- Turns the disc of a butterfly valve from a hand lever, and holds the disc against water pressure.
- Heights are from the pipe axis, along the shaft.
- Bushings, bore 14 mm: −74 to −54, 55 to 75, 152 to 162 and 167 to 177 mm. An O-ring lies between the last two.
- Disc hub: bore 14 mm, −38 to 38. A 5 mm dowel crosses both at height 5, along the pressure load.
- Rubber seat: two 12.8 mm holes, which it must enter from above without cutting them.
- Thrust washer: top at 179.5. A 14 mm DIN 471 circlip rests over it, below a plate at 181.
- Lever hub: 186 to 206, socket 14 mm round with flats 10 mm apart. It needs a seat at 186 and a hold for an M5 screw tip at 198.
- Lever's top: 213.5.
- Loads: 5.1 kN on the disc, 33 N·m.
- Water contact; 10,000 yearly.

Strength, wear and water together call for martensitic stainless, 420, bought as tempered bar with 600 MPa yield so that nothing distorts in later hardening.

It is one straight 13.92 mm shaft, ground to run in the bushings with 0.08 mm of play. Half the disc's load acts about 16.5 mm from a bushing. That gives 41.7 N·m, or 342 MPa on the 122 mm³ left beside the dowel hole. The hole's edge is the weak spot: bending alone peaks there at about 1.8 times as much, some 615 MPa, so it is expected to yield locally already at working pressure, and sooner while the lever turns the disc.

The foot tapers by 1 mm of radius over 2.5 mm, to open the tight rubber holes. The cross hole is reamed only once the shaft is in the disc, so no sharp edge passes the seals.

The circlip groove is shallow, 13.4 mm across. Two milled flats end in square shoulders at 186, on which the lever hub stands. A pocket 1.5 mm deep in each flat takes the screw's tip.

The model, in FreeCAD:

```python
"""Stem."""

import FreeCAD as App
import Part
from FreeCAD import Vector

top = 181
recess_deep = 4
recess_z = top - recess_deep
pin_d = 5
pin_z = 5
pin_hole = pin_d - 0.02  # the stock undersize reamer for dowels
stem_size, stem_flats, stem_play = 14, 10, 0.08
stem_d, flat_y = stem_size - stem_play, (stem_flats - stem_play) / 2
stem_foot, stem_head, stem_lead, foot_lead = 74, 32, 1, 2.5
screw_pocket, pocket_deep = 5.3, 1.5  # takes the lever screw's tip
thrust_washer, stem_float = (15, 28, 2.5), 0.1
groove_d, groove_width = 13.4, 1.1  # for a DIN 471 circlip
clip_thick = 1
clip_z = recess_z + thrust_washer[2] + stem_float
groove_z = clip_z + clip_thick - groove_width
screw_z = 17
hub_foot = 5

# the foot has a long lead-in for the seals
r, tip = stem_d / 2, top + stem_head
profile = [
    (0, -stem_foot), (r - stem_lead, -stem_foot), (r, foot_lead - stem_foot),
    (r, groove_z), (groove_d / 2, groove_z),
    (groove_d / 2, groove_z + groove_width), (r, groove_z + groove_width),
    (r, tip - stem_lead), (r - stem_lead, tip), (0, tip),
]
outline = Part.makePolygon([Vector(0, y, z) for y, z in profile + profile[:1]])
stem = Part.Face(outline).revolve(Vector(0, 0, 0), Vector(0, 0, 1), 360)

# the lever's hub stands on the flats' square shoulders
flat = Part.makeBox(
    stem_size, r, stem_head, Vector(-stem_size / 2, flat_y, top + hub_foot)
)
pocket = Part.makeCylinder(
    screw_pocket / 2, pocket_deep, Vector(0, flat_y, top + screw_z), Vector(0, -1, 0)
)
for angle in (0, 180):
    stem = stem.cut(flat.rotated(Vector(0, 0, 0), Vector(0, 0, 1), angle))
    stem = stem.cut(pocket.rotated(Vector(0, 0, 0), Vector(0, 0, 1), angle))

pin = Part.makeCylinder(
    pin_hole / 2, 2 * stem_size, Vector(0, -stem_size, pin_z), Vector(0, 1, 0)
)

result = stem.cut(pin)
Part.show(result)
```
